- Bottom of a self-driving vehicle's welded chassis. Datum: vehicle middle, x to the rear, heights from the ground.
- Body 1150 x 754, corners chamfered 75; 1.5 mm covers hang outside.
- Chassis walls stand on its top face, at height 37: y ±160 to 165, x ±470. The motors pass through an arch in each, x ±58 and up to height 134.
- Tyres 160 x 40 at x 0, y ±315. Their motors, 80 square, reach inward at axle height 80 and drop 5 in use.
- Rocker arms at y ±275 to 285 run from the tyres to the front castors.
- Castors at x ±385, y ±232 sweep a 61 radius.
- Carries, by M4 screws along x (centre; spacing): wheel drives (−255, ±56; 162), contactor (−395, −70; 68), relay (−88, 0; 48), and five fuse and busbar units (505, 187), (505, −200), (−395, 76), (−395, 27), (−395, −22; all 82).
- Battery slides, 33 kg on both: M4 at x 106.5, 321.5, 536.5, y ±95.
- Sills up to 5 mm; 50 a year.

The plate closes the base from below, ties the walls together and carries the electrical gear. I cut it from 4 mm S235, which welds to the walls and takes M4 threads directly: 24 tapped holes, with no nuts to reach from underneath. Its underside is then 33 mm above the ground, well over a 5 mm sill.

The running gear decides the cut-outs. A motor's underside is at 40 and drops to 35, below the plate's top face, so a slot 108 wide runs right across between the wheel wells. Each well continues forward round the rocker and the front castor. The rear castors turn in 128 mm holes, 3 clear of their sweep and 3 from the wall.

Beside the wheels only a 34 mm strip is left at each edge. The plate can't carry the vehicle's bending there; the upright walls do. Inner corners have an 8 mm radius so that no crack starts in them. The outline stays 0.2 inside the covers.

The model, in FreeCAD:

```python
"""Floor plate."""

import math
import FreeCAD as App
import Part
from FreeCAD import Vector

BASE_X, BASE_Y, CORNER = 575, 377, 75  # half length, half width, leg of the corner chamfers
CLEARANCE = 33
SKIN = 1.5
FLOOR_T = 4
FLOOR_Z = CLEARANCE + FLOOR_T
WALL_Y = 165
ARCH_X = 58
WHEEL_D = 160
WHEEL_W = 40
TRACK = 630
ROCKER_Y = 275
CASTOR_X = 385
CASTOR_Y = 232
SLIDE = (503, 20, 21)
SLIDE_Y = 95
SLIDE_SCREWS = (-215, 0, 215)
WHEEL_DRIVE, WHEEL_DRIVE_AT = (150, 100, 42), (-255, 56)
CONTACTOR, CONTACTOR_AT = (56, 56, 62), (-395, -70)
FUSE, FUSE_AT, CHARGE_FUSE_AT, DISTRIBUTOR_AT = (70, 30, 34), (505, 187), (505, -200), (-395, 76)
DRIVE_FUSES, DRIVE_FUSES_AT, BUSBAR_AT = (70, 54, 34), (-395, 27), (-395, -22)
BRAKE_RELAY, BRAKE_RELAY_AT = (36, 80, 30), (-88, 0)
EAR = 12
Z = Vector(0, 0, 1)
BOTH = (-1, 1)


def tapped_through(x, y, m):
    """A threaded hole through the floor, at the thread's nominal diameter."""
    return Part.makeCylinder(m / 2, FLOOR_T + 2, Vector(x, y, CLEARANCE - 1))


def outline(corners, r, z):
    """A face at height z through corners (x, y), all rounded by r."""
    points, runs = [Vector(x, y, z) for x, y in corners], []
    for k, p in enumerate(points):
        back = (points[k - 1] - p).normalize()
        on = (points[(k + 1) % len(points)] - p).normalize()
        half = back.getAngle(on) / 2
        middle = (back + on).normalize()
        runs.append((p + back * (r / math.tan(half)), p + middle * (r / math.sin(half) - r), p + on * (r / math.tan(half))))
    edges = []
    for run, following in zip(runs, runs[1:] + runs[:1]):
        edges.append(Part.Arc(*run).toShape())
        edges.append(Part.makeLine(run[-1], following[0]))
    return Part.Face(Part.Wire(edges))


def base_plan(inset):
    """Plan of the plate, its corners chamfered, drawn in by inset."""
    x, y = BASE_X - inset, BASE_Y - inset
    c = CORNER - inset * (2 - math.sqrt(2))
    half = [(-x, c - y), (c - x, -y), (x - c, -y), (x, c - y)]
    return half + [(a, -b) for a, b in half[::-1]]


def ear_screws(size, at):
    return [(at[0] + s * (size[0] + EAR) / 2, at[1]) for s in BOTH]


SLIDE_X = BASE_X - 2 - SLIDE[0] / 2
FLOOR_UNITS = ([("Wheel drive", WHEEL_DRIVE, (WHEEL_DRIVE_AT[0], s * WHEEL_DRIVE_AT[1])) for s in BOTH] + [("Main contactor", CONTACTOR, CONTACTOR_AT)]
               + [("Main fuse", FUSE, FUSE_AT), ("Charge fuse", FUSE, CHARGE_FUSE_AT), ("Power distributor", FUSE, DISTRIBUTOR_AT)]
               + [("Drive fuses", DRIVE_FUSES, DRIVE_FUSES_AT), ("Return busbar", FUSE, BUSBAR_AT), ("Brake relay", BRAKE_RELAY, BRAKE_RELAY_AT)])
FLOOR_HOLES = ([tapped_through(x, y, 4) for _, size, at in FLOOR_UNITS for x, y in ear_screws(size, at)]
               + [tapped_through(SLIDE_X + x, s * SLIDE_Y, 4) for x in SLIDE_SCREWS for s in BOTH])

inner, rocker, wheel = WALL_Y, ROCKER_Y + 25, (TRACK + WHEEL_W) / 2 + 6
front, tread = -CASTOR_X - 68, WHEEL_D / 2 + 12
well = [(ARCH_X - 4, inner), (tread, inner), (tread, wheel), (-tread, wheel), (-tread, rocker), (front, rocker), (front, inner), (4 - ARCH_X, inner)]

floor = outline(base_plan(SKIN + 0.2), 5, CLEARANCE).extrude(Z * FLOOR_T)
# rockers, wheels and motors swing in here
opening = outline(well + [(x, -y) for x, y in well[::-1]], 8, CLEARANCE - 1).extrude(Z * (FLOOR_T + 2))
castors = [Part.makeCylinder(CASTOR_Y - inner - 3, FLOOR_T + 2, Vector(CASTOR_X, s * CASTOR_Y, CLEARANCE - 1)) for s in BOTH]
floor = floor.cut([opening] + castors + FLOOR_HOLES)

result = floor
Part.show(result)
```
